A test bench for a robotic arm stands on a box. This part is the box's upright side, and one of the two sides also carries an outrigger's brace.

Heights are from the floor; depths are from the middle of the side.

- The bench plate rests on the box at 322 mm. It is 284 mm deep, and the side must stay under it.
- Two horizontal decks, each 20 mm thick, butt on the inner face. They have M6 threads at heights 10 and 312, depths ±75.
- Front and back panels, 12 mm thick, butt on it too. They have M6 threads at heights 61 and 261, depths ±119.
- The brace, 30 mm thick, bears on the outer face of one side. It has M8 threads at heights 80, 180 and 280, depth 0, and brings 13 N·m from the folded arm.
- No M6 screw head may stand out where people pass.
- Indoor use. Four a year.

The loads are small: 13 N·m over screws 200 mm apart is some 65 N. What matters is a square, stiff box, so a flat plate of 6061-T6 does the job. It is milled from 20 mm tooling plate, whose faces need no further cut.

The outline is 322 × 252 mm. Front and back, that covers the panels with 1 mm to spare and stays 16 mm inside the bench plate.

Eight M6 holes are counterbored 11 mm wide and 6.5 mm deep, so the heads sink below the outer face and still have 13.5 mm of plate under them. The three brace holes are plain 9 mm, as their screws come from inside the box.

Both sides are the same piece. The one without a brace has three spare holes, which costs less than a second drawing and setup.

The model, in CadQuery:

```python
"""Box side."""

import cadquery as cq

BENCH_H = 350  # floor to bench top
CLEAR = {1.6: 1.8, 2: 2.2, 2.5: 2.7, 3: 3.4, 4: 4.5, 5: 5.5, 6: 6.6, 8: 9}  # ISO 273
COUNTERBORE = {4: (8, 4.5), 5: (10, 5.5), 6: (11, 6.5), 8: (15, 9)}
PLATE = (300, 284, 28)
BOX_Y, SIDE_T, PANEL_T, DECK_T = 252, 20, 12, 20
BOX_H = BENCH_H - PLATE[2]
DECK_SCREW_Y = 75
PANEL_SCREW_Z = 100
BRACE_SCREWS = (-70, -170, -270)  # heights from the bench top

BOX_MIDDLE = -PLATE[2] - BOX_H / 2
DECK_Z = (BOX_H - DECK_T) / 2
PANEL_Y = (BOX_Y - PANEL_T) / 2 - 1


def make_box_side():
    """The side lies flat, outer face up: x is its height from the middle, which is 161 mm above the floor, and y its depth."""
    return (
        cq.Workplane("XY")
        .rect(BOX_H, BOX_Y)
        .extrude(-SIDE_T)
        # box screws
        .rarray(2 * DECK_Z, 2 * DECK_SCREW_Y, 2, 2)
        .cboreHole(CLEAR[6], *COUNTERBORE[6])
        .rarray(2 * PANEL_SCREW_Z, 2 * PANEL_Y, 2, 2)
        .cboreHole(CLEAR[6], *COUNTERBORE[6])
        # brace screws
        .pushPoints([(z - BOX_MIDDLE, 0) for z in BRACE_SCREWS])
        .hole(CLEAR[8])
    )


result = make_box_side()
```
